This plate closes the top of a small quadcopter and carries its battery. Zero is the frame's centre, x left, y aft.

It rests on four posts at (±13.5, 26.5) and (±10.5, 79.5), and on two upright cheeks, x 10.5 to 16.5 each side, which run forward from y = −20.5 to a step at −59.3. All have M3 threads in their tops; the cheeks' are at x = ±13.5, y = −26.5, −36.7 and −53.5. The last two pairs take the screws of a camera mount that sits on the plate.

The 225 g battery lies flat on top, loads the plate with up to 25 N, and is held by a 20 mm strap through the plate's middle that must shift 10 mm in all, fore and aft. Two 4.3 mm leads rise at (±4, −26.5); their plug, 16.4 by 8.9 mm, is soldered on first and must pass up through the plate. An antenna connector 9.3 mm across stands at (0, 90). We need 300 a year, light, for outdoor use.

The battery needs a flat top, so the six frame screws are countersunk. The countersinks are 6.3 mm wide, though the M3 head is only 5.5 mm across. The head is 1.65 mm high and its cone takes up only 1.25 mm of that, so in a 5.5 mm countersink the rim above would stand up to 0.4 mm proud. At 6.3 mm the head sits 0.4 mm lower, flush with the top. The countersinks go 1.55 mm deep, which leaves 0.45 mm of straight hole below them in the 2 mm plate. It is milled from 7075 sheet, with windows between the screw places to save mass.

Two slots, 38 by 3 mm, take the strap and leave 15 mm of shift. The strap pulls on the 5.6 mm web between them. With 25 N at mid-length and the ends taken as free, stress is (25 × 38 / 4) / (5.6 × 2² / 6) = 64 MPa, far below what 7075 bears.

The front edge stops 0.3 mm short of the cheeks' step. The camera mount's holes are 3.5 mm, loose enough for its screws to find the threads below. One opening, 17.6 mm wide, passes both battery leads and their plug, and the tail is notched forward to y = 77 to clear the antenna connector.

The model, in build123d:

```python
"""Top plate."""

from build123d import *

TOP_T = 2
M3_CLEAR = 3.2
M3_LOOSE = 3.5
SUNK_D = 6.3  # sinks the rim of the 5.5 mm head too
POST_X, POST_Y = 13.5, 26.5
TAIL_X, TAIL_Y = 10.5, 79.5
MOUNT_SCREW_Y = (-36.7, -53.5)
TOP_EDGE = [(5, -52.5, 2), (8, -59, 1.5), (17, -59, 1.5), (18, -31, 3), (18, -17, 2), (13, -13, 2), (13, 14, 2), (18, 18, 2), (18, 41, 2), (15, 46, 2), (16.5, 52, 3),
            (16.5, 60, 3), (14.3, 66, 3), (15.3, 84, 4), (8, 85.5, 4), (2.5, 77, 1.5)]
TOP_WINDOWS = [[(3.7, 42.5, 1.3), (8.5, 44, 1.3), (11.3, 57.5, 1.3), (7, 62, 2), (7, 72.5, 1.3), (3.7, 72.5, 1.3)],
               [(3, 27.5, 1.3), (6.5, 27.5, 1.3), (13, 34, 1.3), (13, 39.5, 1.3), (9.5, 39.5, 1.3), (3, 32.5, 1.3)]]
STRAP_SLOT_X, STRAP_SLOT_Y, STRAP_SLOT = 4.3, 3, (38, 3)
LEAD_WINDOW = [(4, -31.5, 1.5), (8.8, -30, 2), (8.8, -21.8, 2), (4, -19.5, 1.5)]
MOUNT_WINDOW = [(6, -35, 2), (6, -50, 2)]
SPARE_HOLE, SPARE_D = (11.5, 19.5), 2.2


def both_sides(half):
    """A left half's rows, followed by the right half's."""
    return [*half, *[(-x, y, r) for x, y, r in reversed(half)]]


def profile(rows, plane=Plane.XY):
    """A flat outline through rows of (u, v, corner radius)."""
    if sum(a[0] * b[1] - a[1] * b[0] for a, b in zip(rows, [*rows[1:], rows[0]])) < 0:
        rows = rows[::-1]
    with BuildSketch() as outline:
        Polygon(*[row[:2] for row in rows], align=None)
        for u, v, radius in (row for row in rows if len(row) > 2 and row[2]):
            fillet(outline.vertices().sort_by_distance((u, v, 0))[0], radius)
    return plane * outline.sketch


def paired(rows):
    return [profile(rows), profile([(-x, y, r) for x, y, r in rows])]


POSTS = [(-POST_X, POST_Y), (POST_X, POST_Y), (-TAIL_X, TAIL_Y), (TAIL_X, TAIL_Y)]
TOP_SCREWS = [*POSTS, (-POST_X, -POST_Y), (POST_X, -POST_Y)]
MOUNT_SCREWS = [(s * POST_X, y) for s in (-1, 1) for y in MOUNT_SCREW_Y]

with BuildPart() as plate:
    extrude(profile(both_sides(TOP_EDGE)), TOP_T)
    for window in [*paired(TOP_WINDOWS[0]), *paired(TOP_WINDOWS[1]), profile(both_sides(LEAD_WINDOW)), profile(both_sides(MOUNT_WINDOW))]:
        extrude(window, TOP_T, mode=Mode.SUBTRACT)
    with BuildSketch():
        with Locations((STRAP_SLOT_X, STRAP_SLOT_Y), (-STRAP_SLOT_X, STRAP_SLOT_Y)):
            SlotOverall(*STRAP_SLOT, rotation=90)
    extrude(amount=TOP_T, mode=Mode.SUBTRACT)
    with Locations(*[(x, y, TOP_T) for x, y in TOP_SCREWS]):
        CounterSinkHole(M3_CLEAR / 2, SUNK_D / 2, counter_sink_angle=90)
    with Locations(*MOUNT_SCREWS):
        Hole(M3_LOOSE / 2)
    with Locations(SPARE_HOLE, (-SPARE_HOLE[0], SPARE_HOLE[1])):
        Hole(SPARE_D / 2)

result = plate.part
```
